Each closing cylinder of a scrap grab hangs by a 40 mm pin between two lugs on the grab's column, and this part is one lug, to serve on either side. From the pin's axis, the axis of the 300 mm column is 200 mm away, the column's top edge is 35 mm higher, and the cylinder's body begins 57 mm along its own axis; the cylinder's eye is 40 mm wide and needs a 43 mm gap. The pair takes 176 kN upwards and inwards, 17° to 24° off vertical, and 107 kN the other way, in steady outdoor work. The yearly need is 800.

One lug takes half the thrust, 88 kN, as a short cantilever. It is S355 plate, 40 mm thick, plasma cut, then welded on and line-bored with its partner so that the pin runs true.

The nose is a 55 mm radius about the pin. That leaves 35 mm of steel round the hole and stays 2 mm clear of the cylinder's body at every angle of swing. From the nose towards the column, the two straight edges spread by 17° each, so that the root reaches 75 mm below the pin. The cylinder never leans less than that, so it clears the lower edge by 2 mm too.

The column curves away beneath a lug that stands off centre, so the root is bevelled by 16°. The plate is symmetrical about the pin's height, and turning it over gives the opposite lug.

The weld is 110 mm high, because the column ends 35 mm above the pin. The lever to it is 56 mm. At 24°, the worst angle, 80 kN × 56 mm over 40 × 110²/6 mm³ gives 56 MPa. The thrust's inward part, 36 kN, acts 20 mm above the weld's middle and adds 17 MPa at the top edge, which makes 73 MPa. The sum counts the whole thickness, so the weld must penetrate fully.

Each opening loads the weld the other way by 44 MPa, so it swings through 117 MPa. Its toes are ground smooth at both ends, which lifts a full-penetration weld from fatigue class 71 to 92. It bears that swing 2,000,000 × (92/117)³ times: about 970,000 grips, or 16,000 hours at one a minute. With parallel edges and rough toes, the weld would be 90 mm high, swing through 160 MPa and last 175,000 grips, or 2,900 hours, which is too few for steady work. Under the root the bead stands out by 6 mm at most, because the cylinder's body passes 8 mm away.

The model, in FreeCAD:

```python
"""Lug."""

import FreeCAD as App
import Part
from FreeCAD import Vector
from math import atan2, cos, degrees, radians, sin, sqrt, tan

HEAD_PIN = (200, 1370)
PIN_D = 40
COLUMN_D = 300
COLUMN_R = COLUMN_D / 2
LUG_T, LUG_R, LUG_GAP = 40, 55, 43
LUG_SPREAD = 17  # of each straight edge towards the column; the cylinder never leans less
LUG_Y = (LUG_GAP + LUG_T) / 2
LUG_ROOT = sqrt(COLUMN_R ** 2 - LUG_Y ** 2) - HEAD_PIN[0]
LUG_BEVEL = degrees(atan2(LUG_Y, LUG_ROOT + HEAD_PIN[0]))

LUG_BACK = LUG_ROOT - LUG_T / 2 * tan(radians(LUG_BEVEL)) - 2


def lug_outline():
    spread = radians(LUG_SPREAD)
    x, y = LUG_R * sin(spread), LUG_R * cos(spread)  # where the nose runs into a straight edge
    back = y + (x - LUG_BACK) * tan(spread)
    nose = Part.Arc(Vector(x, -y, 0), Vector(LUG_R, 0, 0), Vector(x, y, 0)).toShape()
    sides = Part.makePolygon([
        Vector(x, y, 0),
        Vector(LUG_BACK, back, 0),
        Vector(LUG_BACK, -back, 0),
        Vector(x, -y, 0),
    ])
    return Part.Face(Part.Wire([nose, *sides.Edges]))


lug = lug_outline().translated(Vector(0, 0, -LUG_T / 2)).extrude(Vector(0, 0, LUG_T))
lug = lug.cut(Part.makeCylinder(PIN_D / 2, LUG_T + 2, Vector(0, 0, -LUG_T / 2 - 1)))

# the root is bevelled to lie on the column
waste = Part.makeBox(50, 200, 100, Vector(-50, -100, -50))
waste.Placement = App.Placement(Vector(LUG_ROOT, 0, 0), App.Rotation(Vector(0, 1, 0), -LUG_BEVEL)) * waste.Placement
lug = lug.cut(waste)

result = lug
Part.show(result)
```
